A robot's vertical shaft runs in two nuts. The lower one is fixed in the arm. This part holds the bearing of the upper one, and must be able to settle wherever the shaft puts it, up to 0.4 mm off in any direction, before it is made fast.

Shaft axis x = y = 0, arm's deck z = 0, nose toward −x. The bearing ring is 66 mm across and reaches 20 mm below its flange. The flange, 87 across, takes six M5 screws on a 76 mm circle, the first on the x axis, and sits 10 mm above the deck. The deck has M6 threads at (−40, ±33) and (43, ±52). It is open between its side walls, whose tops begin 55 mm from the shaft. The cover's inside is 58 mm away beside the shaft, a little more toward the rear, and 61 at the front, rounded between.

Loads: 1200 N along the shaft, 4 kN sideways, and downward, when the shaft hits its lower stop, 6 kN from full speed or 24 kN from a free fall. 1,500 robots a year, one each.

Freedom to settle rules out dowels. The four deck holes are 6.8 mm for M6 screws, which gives 0.4 mm all round. Once tightened, friction alone holds the part: 4 kN over four screws is 1 kN each, and an M6 clamped with about 9 kN holds some 1.3 kN.

That needs flat, parallel faces, so it is milled from 6061-T6 plate. The bore, the top face and all screw holes are cut in one set-up, on the finished lower face, which keeps the bearing square to the deck.

The thickness is 10 mm, as the flange's height asks. It gives the M5 threads two diameters of length. It also bears a free fall: the stiff steel ring brings 12 kN to each side, and from the screw circle to the wall is 17 mm, so 204 N m bends a section 84 mm long and 10 thick. That makes 146 MPa, where 6061-T6 yields at about 276. The 66 mm bore is finished to H7 with a small lead-in, and the bearing ring passes right through it.

The outline is wide at the back, where the rear screws stand 52 mm out, and draws in with large radii toward the nose, where the cover is rounded. It reaches 58 mm to the side and 52 to the front. The part stays bare, as anodising would narrow the bore and spoil the fit.

The part in CadQuery (millimetres):

```python
"""Nut carrier."""

import cadquery as cq

LEAD_IN = 0.5


def pair(*points):
    """Each point and its twin across the middle plane."""
    return [(x, side * y) for x, y in points for side in (1, -1)]


SCREW_RING_D = 66
CARRIER_T, CARRIER_SCREWS, CARRIER_FLOAT = 10, pair((-40, 33), (43, 52)), 0.4  # the carrier floats until the quill has lined both nuts up


def carrier_outline():
    half = [(52, 58), (-19, 57), (-52, 32)]
    return [*half, *((x, -y) for x, y in half[::-1])]


carrier = (
    cq.Workplane("XY")
    .polyline(carrier_outline())
    .close()
    .extrude(CARRIER_T)
    .edges("|Z")
    .filter(lambda e: abs(e.Center().x + 19) < 0.1)
    .fillet(50)
    .edges("|Z and >X")
    .fillet(4)
    .edges("|Z and <X")
    .fillet(14)
)

carrier = (
    carrier.faces(">Z")
    .workplane(origin=(0, 0, CARRIER_T))
    .cskHole(SCREW_RING_D, SCREW_RING_D + 2 * LEAD_IN, 90)
    .polarArray(76 / 2, 0, 360, 6)
    .hole(5)
    .pushPoints(CARRIER_SCREWS)
    .hole(6 + 2 * CARRIER_FLOAT)
)

result = carrier
```
